Inside a small air box, a pump nozzle and a valve nozzle point toward the same corner at right angles, and this part joins them. Measured from the corner where their axes cross, the pump's face is 13.5 mm away and its nozzle's tip 7 mm; the valve's face is 13.7 mm away and its tip 7.7 mm. Both nozzles are 4 mm across with a 4.4 mm barb. A second pair lies 13 mm above, so nothing may stand out more than 6 mm from the axes. The air swings between -60 and +120 kPa, and the joint must hold without clamps and damp the pump's shaking. 60,000 a year.

A straight tube would have to turn 90° with only 7 to 8 mm from each nozzle to the corner. At 6 mm outside diameter that is a bend of about one diameter, and it would kink. So the corner is moulded in.

Two legs, each 13 mm long, meet in a rounded corner. They stop 0.5 and 0.7 mm short of the pump's and valve's faces, so each nozzle is covered along almost its whole length. The outside is 6 mm, which leaves 7 mm to the elbow above.

The bore is 3 mm. Silicone of 50 Shore A stretches by nearly half over the 4.4 mm barb, and the 1.5 mm wall grips it. I estimate 0.3 MPa against 0.12 MPa of air, still to be tested. The soft wall also takes up the pump's shaking.

It is injection moulded lying flat, with a core pin in each leg; the pins meet at a mitre in the corner.

CAD program (OpenSCAD, mm):

```openscad
// Pump elbow. Moulded to its corner, since a tube would kink between pump and valve

$fn = 96;
eps = 0.01;

INNER_D = 6;  // on the nozzles' barbs it grips with 0.3 MPa, against 0.12 of air
INNER_BORE = 3;
ELBOW_L = 13;

module ball(d) {
    rotate_extrude()
        intersection() {
            circle(d = d);
            translate([0, -d]) square([d, 2 * d]);
        }
}

module elbow(d, length = ELBOW_L) {
    ball(d);
    for (turn = [[0, 90, 0], [-90, 0, 0]])
        rotate(turn) cylinder(d = d, h = length);
}

difference() {
    elbow(INNER_D);
    elbow(INNER_BORE, ELBOW_L + eps);
}
```
